Design the spindle on which a camera fork rolls. Distances run back from its front face, on the fork; angles are anticlockwise from behind.

- Fork: 42 mm pilot bore, 1.5 deep; four M2.5 at 18 mm radius, at 25, 155, 187 and 310°.
- Bearing 20 x 32 x 10, from 16.6; M20 x 0.5 locknut, 2.5 wide, behind it.
- Slip ring 12.4 mm, from 8.4 to 21.9; wires leave forward. Behind 22.9, cable, sockets and a key pin within 14 mm.
- Motor at 13 mm radius, 235°: its 19.4 mm wide plate seats at 6.7, on two M2 screws 15.4 apart. The pinion has two 5 x 9 x 2.5 bearings from 6.8 and 7.2 mm teeth to 15.5.
- Board, 34.4 mm, seats at 4.0 on three M2: two at 14.7 mm radius, 52.2 and 127.8°, one at 12.9 mm, 320.6°.
- Surroundings: 42.8 mm bore to 6.3, 37.4 to 12.7, then the pinion's ring gear, 31.6 inside, to 15.3, and 29.8 from 15.8.

Loads: 1.7 kN thrust; 200 N across, 66.4 ahead of the face. Dry inside. 300 yearly.

One piece holds bearing, slip ring, pinion and board, so that they stay in line. It is turned from 7075-T6 and then milled. The alloy suits a thin threaded end, and inside the dry head it needs no coating.

The 200 N acts 83 mm ahead of the bearing's shoulder. That is 16.6 N m, or 25 MPa in the 20/12.5 mm section. The shoulder steps from 20 to 23 mm, and its ring of about 100 mm² takes the 1.7 kN at 17 MPa.

The front is a cup. Posts in it carry the board at 4.0 mm, and one side is open for the motor. The floor, 5.5 mm thick, holds both pinion bearings in one 9.02 mm bore against a lip. A 7.7 mm way lets the teeth through and cuts a scallop in the neck, which still has 2.9 mm of wall there.

The four fork screws sit in deep pockets from behind, so their heads stay clear of the bore around them.

The model, in CadQuery:

```python
"""Spindle. x runs back along the roll axis, and the front face lies at x = 44.6; angles run from y toward z."""

from math import atan2, cos, degrees, radians, sin
import cadquery as cq

CLEAR = {1.6: 1.8, 2: 2.2, 2.5: 2.7, 3: 3.2}
SUNK_HEAD = {1.6: 3, 2: 4.5, 2.5: 4.7}
LEAD_IN = 0.3
PILOT_R = 21
PILOT_X = 44.6
STEP_X, FLOOR_X, PLATE_BACK, PLATE_R, CUP_R, SPINDLE_NECK_R = 50.5, 51.3, 56.8, 18.4, 17.6, 11.5
ROLL_BEARING, BEARING_X = (20, 32, 10), 61.2
BEARING_BACK = BEARING_X + ROLL_BEARING[2]
NUT_WIDTH = 2.5
SPINDLE_END = BEARING_BACK + NUT_WIDTH
SLIP_RING_D = 12.4
SLIP_RING_X = 53
TAIL_ROOM_X, TAIL_ROOM_R = 67.5, 8.3
SPINDLE_SCREW_CIRCLE, SPINDLE_SCREW_ANGLES = 18, (25, 155, 187, 310)
SPINDLE_SEAT_X = 48
SPINDLE_SEAT_D = 4.8
BOARD_X = 47.6
BOARD_THICK = 1
BOARD_TAPPED = 5.6
BOARD_SCREWS = [(-9, 11.6), (9, 11.6), (10, -8.2)]
ROLL_MODULE = 0.4
RING_TEETH = 80
PINION_TEETH = 15
ROLL_MOTOR_R, ROLL_MOTOR_ANGLE = ROLL_MODULE * (RING_TEETH - PINION_TEETH) / 2, 235
MOTOR_PLATE, MOTOR_PLATE_SCREWS = (19.4, 6, 1.5), [(0, 7.7), (0, -7.7)]
PINION_BEARING, PINION_X, PINION_WAY_D = (5, 9, 2.5), FLOOR_X + 0.1, 7.7  # two of them take the tooth force off the gearhead
PINION_END = 60.1
PINION_SEAT_D, PINION_SHOULDER_X, PINION_WAY_END = PINION_BEARING[1] + 0.02, PINION_X + 2 * PINION_BEARING[2], PINION_END + 0.2
SPINDLE_OUTSIDE = [(PILOT_X, PILOT_R - 0.02, -0.2), (STEP_X, PILOT_R - 0.02, -0.2), (STEP_X, PLATE_R), (PLATE_BACK, PLATE_R, -0.3), (PLATE_BACK, SPINDLE_NECK_R), (BEARING_X, SPINDLE_NECK_R),
                   (BEARING_X, ROLL_BEARING[0] / 2), (SPINDLE_END, ROLL_BEARING[0] / 2, -0.4)]
SPINDLE_INSIDE = [(PILOT_X, 4), (SLIP_RING_X, 4), (SLIP_RING_X, SLIP_RING_D / 2 + 0.05), (TAIL_ROOM_X, SLIP_RING_D / 2 + 0.05, -0.3), (TAIL_ROOM_X, TAIL_ROOM_R),
                  (SPINDLE_END, TAIL_ROOM_R, -0.3)]


def outline(corners):
    """The points of a closed outline; a corner's third number, below zero, is its chamfer."""
    points = []
    for before, corner, after in zip(corners[-1:] + corners[:-1], corners, corners[1:] + corners[:1]):
        at = cq.Vector(corner[0], corner[1], 0)
        if len(corner) == 3:
            for other in (before, after):
                points.append(at - (cq.Vector(other[0], other[1], 0) - at).normalized() * corner[2])
        else:
            points.append(at)
    return points


def turned(corners):
    """A piece turned about the x axis from its half section."""
    return cq.Workplane("XY").polyline(outline(corners)).close().revolve(360, (0, 0, 0), (1, 0, 0))


def softened(wire, r):
    """A pocket as a cutter of that radius leaves it."""
    return wire.offset2D(-r)[0].offset2D(r)[0]


def polar(radius, angle):
    return radius * cos(radians(angle)), radius * sin(radians(angle))


def across(x):
    return cq.Workplane("YZ", origin=(x, 0, 0))


def ahead(x):
    """A face that looks along -x; y is mirrored on it."""
    return cq.Workplane(cq.Plane((x, 0, 0), (0, -1, 0), (-1, 0, 0)))


def from_ahead(places):
    return [(-y, z) for y, z in places]


ROLL_MOTOR_AT = polar(ROLL_MOTOR_R, ROLL_MOTOR_ANGLE)
MOTOR_FRAME = cq.Location((*ROLL_MOTOR_AT, 0), (0, 0, 1), ROLL_MOTOR_ANGLE)  # seen along the head; its x points outward
SPINDLE_SCREWS = [polar(SPINDLE_SCREW_CIRCLE, angle) for angle in SPINDLE_SCREW_ANGLES]
PLATE_SCREW_PLACES = [(MOTOR_FRAME * cq.Location((*at, 0))).toTuple()[0][:2] for at in MOTOR_PLATE_SCREWS]


def spindle_cup(posts=False):
    """The room for the main board: lugs stand in it for the four screws, and it opens to one side for the roll motor. Its deeper part leaves posts for the board."""
    sketch = cq.Sketch().circle(CUP_R).push(SPINDLE_SCREWS).circle(3.2, mode="s")
    if posts:
        places = [cq.Location((y, z, 0), (0, 0, 1), degrees(atan2(z, y))) * cq.Location((3, 0, 0)) for y, z in BOARD_SCREWS]
        sketch = sketch.push(places).slot(6, 4, mode="s")
    sketch = sketch.push([MOTOR_FRAME * cq.Location((5, 0, 0))]).rect(20, MOTOR_PLATE[0] + 0.6).reset().clean()
    return cq.Sketch().face(softened(sketch.faces().val().outerWire(), 1.6))


floor, pinion = ahead(FLOOR_X), from_ahead([ROLL_MOTOR_AT])
spindle = (
    turned(SPINDLE_OUTSIDE + SPINDLE_INSIDE[::-1])
    .cut(across(PILOT_X).placeSketch(spindle_cup()).extrude(BOARD_X + BOARD_THICK - PILOT_X))
    .cut(across(PILOT_X).placeSketch(spindle_cup(True)).extrude(FLOOR_X - PILOT_X))
)
spindle = (
    spindle.copyWorkplane(across(PLATE_BACK))
    .pushPoints(SPINDLE_SCREWS)
    .cboreHole(CLEAR[2.5], SPINDLE_SEAT_D, PLATE_BACK - SPINDLE_SEAT_X, PLATE_BACK - PILOT_X)
)
spindle = spindle.copyWorkplane(floor).pushPoints(pinion).hole(PINION_WAY_D, PINION_WAY_END - FLOOR_X)
spindle = (
    spindle.copyWorkplane(floor)
    .pushPoints(pinion)
    .cskHole(PINION_SEAT_D, PINION_SEAT_D + 2 * LEAD_IN, 90, PINION_SHOULDER_X - FLOOR_X)
)
spindle = (
    spindle.copyWorkplane(across(PLATE_BACK))
    .pushPoints(PLATE_SCREW_PLACES)
    .cskHole(CLEAR[2], SUNK_HEAD[2] + 0.1, 90, PLATE_BACK - FLOOR_X)
)

# a drilled blind hole ends in the drill's point
post_x = BOARD_X + BOARD_THICK
drill = turned([(post_x, 0), (post_x, 1), (post_x + BOARD_TAPPED, 1), (post_x + BOARD_TAPPED + 0.36, 0)])
for y, z in BOARD_SCREWS:
    spindle = spindle.cut(drill.translate((0, y, z)))

result = spindle
```
